- End wall of a vacuum switch bottle, on the side where a solid copper stem passes through.
- Datum: the face that seats on a thin Kovar ring. The ring has a 60 mm hole, and its floor is flat to 67.7 mm across and 0.46 mm thick.
- 1 mm further into the vacuum sits the floor of a field shield, 0.61 mm thick with a 44 mm hole.
- The stem is 17.45 mm across where it passes through. Its 22 mm shoulder, with a 0.4 mm chamfer round its edge, bears 2 mm inside the datum.
- A getter strip, 20 x 6 mm, is spot-welded on the inner face, 18.5 mm from the axis.
- The stem pulls outward with about 170 N, and air presses inward with 0.1 MPa.
- All joints but the getter's are made together near 900 °C, with the parts standing loose on this one.
- 12,000 a year.

Everything at this end stacks on the plate, so its steps have to do the locating. I turn it from 304L, which is vacuum-tight, takes spot welds and stands the furnace.

The first spigot is 59.5 mm across and 1 mm high. It leaves 0.5 mm in the Kovar ring, because stainless outgrows Kovar by 0.4 mm at brazing heat. The second is 43.8 mm across and centres the field shield with 0.2 mm of play. It stands 1 mm high, above the shield's 0.61 mm floor, so stem and getter seat on the plate itself.

The rim is 67.5 mm across, just inside the flat of the ring. The body is 2.5 mm thick, which with both spigots makes 4.5 mm round the stem. The shoulder has about 110 mm² of bearing, so 170 N presses with 1.5 MPa. A 0.8 mm countersink outside the 17.5 mm bore takes the braze.

The part in build123d (millimetres):

```python
"""Fixed plate. The Kovar ring's seat is z = 0 and the vacuum is below it, so the part is drawn upside down from how it stands in the furnace."""

from build123d import *

SHEET_PLAY = 0.2  # taken off each spigot in a pierced or formed hole
HOT_PLAY = 0.5  # taken off a stainless spigot in a Kovar ring, which it outgrows by 0.4 at brazing heat
EDGE = 0.4  # broken edges
SEAL_RING = dict(d=71, high=7, t=0.46, bend=1.2, hole=60, flange=75, flare=0.5)  # thin, so that it yields between plate and ceramic
END_SHIELD = dict(d=54, high=13, t=0.61, bend=1.8, hole=44, flange=61, flare=1.4, skirt=5)
PLATE_T, RIM_T = 2.5, 1.3
FIXED_RIM_D, FIXED_FACE_D, BRAZE_SINK = 67.5, 66.5, 0.8  # the sink takes the braze round the stem
SPIGOT_H = 1  # centres the seal ring
FIXED_HUB_H = 1
TERMINAL_D = 17.5
UP = (Align.CENTER, Align.CENTER, Align.MIN)
DOWN = (Align.CENTER, Align.CENTER, Align.MAX)
face_d = FIXED_FACE_D
rim_d = FIXED_RIM_D
hub_h = FIXED_HUB_H
bore = TERMINAL_D
sink = BRAZE_SINK

with BuildPart() as plate:
    Cylinder(face_d / 2, PLATE_T, align=UP)
    chamfer(plate.edges().sort_by(Axis.Z)[-1], EDGE)
    Cylinder(rim_d / 2, RIM_T, align=UP)
    Cylinder((SEAL_RING["hole"] - HOT_PLAY) / 2, SPIGOT_H, align=DOWN)
    Cylinder((END_SHIELD["hole"] - SHEET_PLAY) / 2, SPIGOT_H + hub_h, align=DOWN)
    with Locations((0, 0, PLATE_T)):
        CounterSinkHole(bore / 2, bore / 2 + sink, counter_sink_angle=90)

result = plate.part
```
